The scrubbing roller of our floor robot is pulled out sideways at the left rear. The skirt is left open there, and this piece must close the gap in use and be gone when the side hatch is off, with no extra action by the cleaner.

From the floor under the axle (x forward, y left, z up): the fixed skirt ends at x −59, and the gap runs back to about x −175. Above it are the hatch, from x −59 to −142, and then the rear shell; both end at z 39. Their inner face lies at y 196 near x −96 and follows an 89 mm corner radius behind x −108. The hatch comes straight off to the left.

The roller's pull tab reaches y 190.5 between x −111 and −81, at heights from 39 to 41 mm. Keep 15 mm or more off the floor. Wet floor, light knocks, 600 a year.

To leave with the hatch, the panel has to belong to it, so I bond it on. A tab from x −140 to −59.6 rises to z 45 and overlaps the hatch's inner face by 6 mm. Behind x −140 the top edge drops to z 38.4 and passes under the rear shell with a 0.6 mm gap, so nothing hooks when the hatch is pulled.

The wall follows the shell's inner face round the corner. At 2.5 mm thick it stays about 3 mm clear of the roller's pull tab. Its lower edge is at z 20.

Moulded ABS suits the curve, the splashes and the adhesive. The piece is drawn along y, with slightly sloping edges for release, so the mould needs no slides.

CAD program (CadQuery, mm):

```python
"""Skirt panel. Its tab is bonded behind the left hatch."""

import math

import cadquery as cq

WALL = 3
GAP = 0.6
HALF, CORNER = 200, 92
TAPER = 2  # each side of the body's outline draws in by this much from x = 0 to either end
SHELL_BOTTOM = 39
LEAST_DRAFT = 0.55
ROLLER_HATCH_BACK = -142  # the left hatch reaches back past the roller
SKIRT_BOTTOM = 20
SKIRT_BAY = (-143.5, -59, -24)
SKIRT_PANEL = (-174, SKIRT_BAY[1], 45)  # the left rear corner comes off with the hatch: back, front, and the top of its tab


def plan(inset):
    """The body's outline from above."""
    half, radius = HALF - inset, CORNER - inset
    corners = [(half, TAPER - half), (half, half - TAPER), (0, half), (-half, half - TAPER), (-half, TAPER - half), (0, -half)]
    return cq.Sketch().polygon(corners + corners[:1]).vertices("<X or >X").fillet(radius)


(back, front, top), under, tab = SKIRT_PANEL, SHELL_BOTTOM - GAP, ROLLER_HATCH_BACK + 2


def outline(y, inset):
    """The panel's outline from the side, drawn in x and z."""
    left, right = back + inset, front - GAP - inset
    low, high = SKIRT_BOTTOM + inset, top - inset
    return (
        cq.Workplane("XZ", origin=(0, y, 0))
        .moveTo(left, low)
        .lineTo(right, low)
        .lineTo(right, top - 3)
        .tangentArcPoint((front - GAP - 3, high), relative=False)
        .lineTo(tab + 3, high)
        .tangentArcPoint((tab + inset, top - 3), relative=False)
        .lineTo(tab + inset, under - inset)
        .lineTo(left, under - inset)
        .close()
        .val()
    )


draft = CORNER * math.tan(math.radians(LEAST_DRAFT))
panel = cq.Solid.makeLoft([outline(HALF, 0), outline(HALF - CORNER, draft)], True)

base = cq.Workplane("XY", origin=(0, 0, SKIRT_BOTTOM))
result = (
    base.placeSketch(plan(WALL))
    .extrude(top - SKIRT_BOTTOM)
    .cut(base.placeSketch(plan(WALL + 2.5)).extrude(top - SKIRT_BOTTOM))
    .intersect(cq.Workplane(obj=panel))
)
```
